This part joins a robot's elbow to its rolling forearm and houses the roll drive. Datum: roll axis, x = 0 on the elbow's front face, (y, z) sideways and up.

- Elbow: 12 mm flange with M8 clearance holes at (±56, 62) and (±56, −48); 5 mm pin holes at (−66, 8), (0, 74).
- Motor plate on x = 0: M5 holes at (±38, 34), (±35, −34); 5 mm pin holes at (±14, 47).
- Gears at x 5–15: 72.5 mm wheel on the axis, 47.5 mm pinion 57.5 mm below.
- Reducer: 84 mm body seated at x = 27, six M4 threads on 36 mm radius; its 38 mm input runs back through the wall to the wheel, and its 110 mm output turns up to x = 51.
- Roller ring 80 × 120 × 16 at x 61–77, loaded with 450 N m and 1 kN.
- Seal carrier, 140 mm across, x 77–98; eight M4 threads in its back on 64.5 mm radius, at 70°, 20°, −20°, −52° each side.
- Side pad at y = −85, free for other equipment: M10 threads at x = 11, z = 56 and −32; M5 thread at x = 14, z = 12.

The forearm turns from x = 101. Stay above z = −107. Grease must reach ring and gears. 600 yearly.

The ring, the reducer and the seal carrier must share one axis inside a shape that goes from a broad joint face to a round nose. A sand casting in A356 gives that shape. The joint face and gear room are machined first; bolted down on that face, the part then gets all three round seats in one set-up.

- The gear room is 20 mm deep. A 7 mm wall behind it carries the reducer, whose output turns in a 112 mm bore with 1 mm to spare all round.
- The ring's seat is 15.8 mm deep for a 16 mm ring, so the carrier clamps the ring and not the casting.
- The nose has 76 mm radius, which leaves 6 mm round the 140 mm bore.
- The carrier's screws come from behind through 60 mm deep counterbores, so no heads show at the nose.
- Four M8 threads hold the elbow: (450 + 69) / 0.11 / 2 = 2.4 kN each.
- A nipple thread opens into the ring's room, and a 6 mm hole passes grease on to the gears.

CAD program (CadQuery, mm):

```python
"""Forearm collar. Here x = 0 lies 67 mm behind the elbow's front face, which is at CASING_X; y and z are the brief's. J4 is the roll joint."""

from math import cos, radians, sin, tan
import cadquery as cq

LEAD = 0.5  # lead-in chamfer
SLIP = 0.02
NIP = 0.2  # a clamp stands this far clear of its seat, so that it bears on the bearing's ring
PITCH = {2: 0.4, 2.5: 0.45, 3: 0.5, 4: 0.7, 5: 0.8, 6: 1, 8: 1.25, 10: 1.5, 12: 1.75, 16: 2, 20: 2.5}
CLEAR = {2: 2.4, 2.5: 2.9, 3: 3.4, 4: 4.5, 5: 5.5, 6: 6.6, 8: 9, 10: 11, 12: 13.5, 16: 20}
SINK = {2: 4.3, 3: 6, 4: 8, 5: 10, 6: 11, 8: 15, 10: 18, 12: 20}
MARK = 3, 1  # diameter and depth of the two dots that face each other across a joint at its zero
DRILL_POINT = 118
GREASE_THREAD = 10
GREASE_HOLE = 6

ROLLER_OUTSIDE, ROLLER_WIDTH = 120, 16  # crossed rollers, 30 kN dynamic and 42 kN static: it alone carries the forearm
WAVE_BODY = 84
WAVE_SPIGOT = 2
WAVE_HOLE = 41
WAVE_FIXED = 4, 36, 6  # screw, radius, number
WAVE_OUT_R = 49
WAVE_WALL = 7
WRIST_PINION_START, WRIST_WHEEL_START = 14, -22
WRIST_MOTOR_FACE = WRIST_WHEEL_START - WRIST_PINION_START  # J4's motor, from the unit's fixed face
FLANGE_X = 55
FLANGE_T = 12
NOSE_R, NOSE_X, CASING_HALF, CASING_TOP, CASING_CHIN = 76, 165, 82, 89, (38, -104)
CASING_X = FLANGE_X + FLANGE_T
CASING_SCREW, CASING_SCREWS, CASING_DOWELS = 8, ((-56, 62), (56, 62), (-56, -48), (56, -48)), ((-66, 8), (0, 74))
CASING_PAD_X, CASING_PAD_HOLES = 77, (56, 12, -32)
J4_BEARING_X = 128
J4_ROOM = 112
NOSE_BORE, NOSE_SEAT = 140, J4_BEARING_X + ROLLER_WIDTH  # of the seal carrier, which also clamps the roller ring
NOSE_SCREWS = 4, 64.5, (70, 20, -20, -52), 17  # they draw it in from behind: screw, radius, angles on each side, grip
J4_NIPPLE_AT, J4_NIPPLE_SINK = (122, -67), (20, 12)
J4_PLATE_T, J4_PLATE_SCREW = 9, 5
J4_MOTOR_X = CASING_X - J4_PLATE_T
J4_UNIT_X = J4_MOTOR_X - WRIST_MOTOR_FACE
DOWEL, DOWEL_SHORT = 5, 12


def polar(radius, angle):
    return radius * cos(radians(angle)), radius * sin(radians(angle))


def both(corners):
    """An outline from its right half."""
    return [*corners, *[(-c[0], *c[1:]) for c in reversed(corners)]]


def outline(corners, plane):
    """A closed wire from corners (x, y) or (x, y, radius)."""
    path = None
    for before, corner, after in zip([corners[-1], *corners], corners, [*corners[1:], corners[0]]):
        here, radius = cq.Vector(*corner[:2]), corner[2] if len(corner) > 2 else 0
        a, b = (cq.Vector(*before[:2]) - here).normalized(), (cq.Vector(*after[:2]) - here).normalized()
        half = a.getAngle(b) / 2
        reach = radius / tan(half)
        start, end = here + a * reach, here + b * reach
        path = path.lineTo(start.x, start.y) if path else cq.Workplane(plane).moveTo(start.x, start.y)
        if radius:
            middle = here + (a + b).normalized() * (radius / sin(half) - radius)
            path = path.threePointArc((middle.x, middle.y), (end.x, end.y))
    return path.close()


def near(y):
    """Seen from -y: x, z."""
    return cq.Plane((0, y, 0), xDir=(1, 0, 0), normal=(0, -1, 0))


def front(x):
    """Seen from +x: y, z."""
    return cq.Plane((x, 0, 0), xDir=(0, 1, 0), normal=(1, 0, 0))


def rear(x):
    """Seen from -x: -y, z."""
    return cq.Plane((x, 0, 0), xDir=(0, -1, 0), normal=(-1, 0, 0))


def turn(corners):
    """Revolves a profile (x, radius) about the x axis."""
    return outline(corners, cq.Plane.named("XY")).revolve(360, (0, 0, 0), (1, 0, 0))


def drilled(plane, spots, d, depth, pilot=()):
    """Holes from a plane whose normal points out of the metal; pilot is the diameter and depth of a narrower drill."""
    drill, deep = pilot or (d, depth)
    profile = [(0, 0), (d / 2, 0), (d / 2, -depth)]
    if pilot:
        profile += [(drill / 2, -depth), (drill / 2, -deep)]
    profile.append((0, -deep - drill / 2 / tan(radians(DRILL_POINT / 2))))
    tool = cq.Workplane("XZ").polyline(profile).close().revolve(360, (0, 0, 0), (0, 1, 0)).val()
    return cq.Workplane(plane).pushPoints(spots).eachpoint(lambda spot: tool.moved(spot), True)


def tapped(plane, spots, d, depth):
    return drilled(plane, spots, d, depth, (round((d - PITCH[d]) * 20) / 20, depth + 2.5 * PITCH[d]))


def reamed(plane, spots, d, depth):
    return drilled(plane, spots, d, depth, (d - 0.2, depth + 1.5))


def mirrored(spots):
    return [(-x, y) for x, y in spots]


J4_PLATE_SCREWS, J4_PLATE_DOWELS = ((-38, 34), (38, 34), (-35, -34), (35, -34)), ((-14, 47), (14, 47))
NOSE_SPOTS = both([polar(NOSE_SCREWS[1], angle) for angle in NOSE_SCREWS[2]])
J4_GEAR_ROOM = both([(18, -89, 20), (32, -68, 20), (32, -48, 14), (22, -36, 6), (42, -17, 20), (42, 17, 20), (17, 42, 20)])


def collar_section(half, top, under, chin, radius):
    return both([(chin, under, radius), (half, -46, radius), (half, top - 22, radius), (half - 22, top, radius)])


COLLAR_REAR = collar_section(CASING_HALF, CASING_TOP, CASING_CHIN[1], CASING_CHIN[0], 10)

# the body, its round nose and the pad on its near side
sections = (
    (CASING_X, COLLAR_REAR),
    (CASING_X + 26, COLLAR_REAR),
    (134, collar_section(NOSE_R - 1, NOSE_R - 1, -NOSE_R - 8, 28, 14)),
    (150, collar_section(60, 56, -66, 20, 14)),
)
collar = cq.Workplane(obj=cq.Solid.makeLoft([outline(corners, front(x)).val() for x, corners in sections], True))
collar = collar.union(turn([(100, 0), (100, NOSE_R - 3), (140, NOSE_R, 20), (NOSE_X, NOSE_R), (NOSE_X, 0)]))
(top, middle, low) = CASING_PAD_HOLES
collar = collar.union(
    cq.Workplane(origin=(CASING_X, -CASING_HALF - 3, low - 12))
    .box(CASING_PAD_X + 16 - CASING_X, 13, top - low + 22, centered=False)
)

# the gear room, and the seats of the strain-wave unit, the roller ring and the seal carrier
wall_x, floor_x, step_x = J4_UNIT_X - WAVE_WALL, J4_UNIT_X + WAVE_SPIGOT, NOSE_SEAT - NIP
pilot_r, room_r, seat_r, nose_r = WAVE_BODY / 2, J4_ROOM / 2, (ROLLER_OUTSIDE + SLIP) / 2, NOSE_BORE / 2
collar = collar.cut(outline(J4_GEAR_ROOM, front(CASING_X)).extrude(wall_x - CASING_X))
collar = collar.cut(turn([
    (CASING_X, 0), (CASING_X, WAVE_HOLE / 2), (J4_UNIT_X, WAVE_HOLE / 2),
    (J4_UNIT_X, pilot_r), (floor_x - LEAD, pilot_r), (floor_x, pilot_r + LEAD),
    (floor_x, room_r), (J4_BEARING_X, room_r),
    (J4_BEARING_X, seat_r), (step_x - LEAD, seat_r), (step_x, seat_r + LEAD),
    (step_x, nose_r), (NOSE_X - LEAD, nose_r), (NOSE_X, nose_r + LEAD), (NOSE_X, 0),
]))

# rear
back = rear(CASING_X)
collar = (
    collar.cut(tapped(back, mirrored(CASING_SCREWS), CASING_SCREW, 16))
    .cut(tapped(back, J4_PLATE_SCREWS, J4_PLATE_SCREW, 11))
    .cut(reamed(back, mirrored(CASING_DOWELS + J4_PLATE_DOWELS), DOWEL, DOWEL_SHORT / 2 + 0.5))
)
screw, radius, number = WAVE_FIXED
collar = collar.cut(
    cq.Workplane(front(wall_x)).polarArray(radius, 30, 360, number).circle(CLEAR[screw] / 2).extrude(WAVE_WALL + WAVE_SPIGOT)
)

# the seal carrier's screws, sunk from behind
screw, _, _, grip = NOSE_SCREWS
collar = collar.cut(
    cq.Workplane(front(CASING_X)).pushPoints(NOSE_SPOTS).circle(SINK[screw] / 2).extrude(NOSE_SEAT - grip - CASING_X)
).cut(
    cq.Workplane(front(step_x)).pushPoints(NOSE_SPOTS).circle(CLEAR[screw] / 2).extrude(-grip)
)

# near side
nipple_x, nipple_y = J4_NIPPLE_AT
nipple = cq.Workplane(near(nipple_y)).center(nipple_x, 0)
side = near(-CASING_HALF - 3)
collar = (
    collar.cut(nipple.circle(J4_NIPPLE_SINK[0] / 2).extrude(J4_NIPPLE_SINK[1]))
    .cut(
        cq.Workplane(near(nipple_y)).center(nipple_x, 0)
        .circle(GREASE_THREAD / 2).extrude(nipple_y + J4_ROOM / 2 - 2)
    )
    .cut(tapped(side, [(CASING_PAD_X + 1, top), (CASING_PAD_X + 1, low)], 10, 11))
    .cut(tapped(side, [(CASING_PAD_X + 4, middle)], 5, 7))
)

# the grease passes from the roller ring's room to the gears through this hole
collar = collar.cut(
    cq.Workplane(front(floor_x)).center(0, -WAVE_OUT_R).circle(GREASE_HOLE / 2).extrude(-(WAVE_SPIGOT + WAVE_WALL + 0.5))
)

# a dot drilled into the rim of the joint
rim = cq.Plane((NOSE_X - 5, NOSE_R, 0), xDir=(1, 0, 0), normal=(0, 1, 0))
collar = collar.cut(drilled(rim, [(0, 0)], *MARK))

result = collar
```
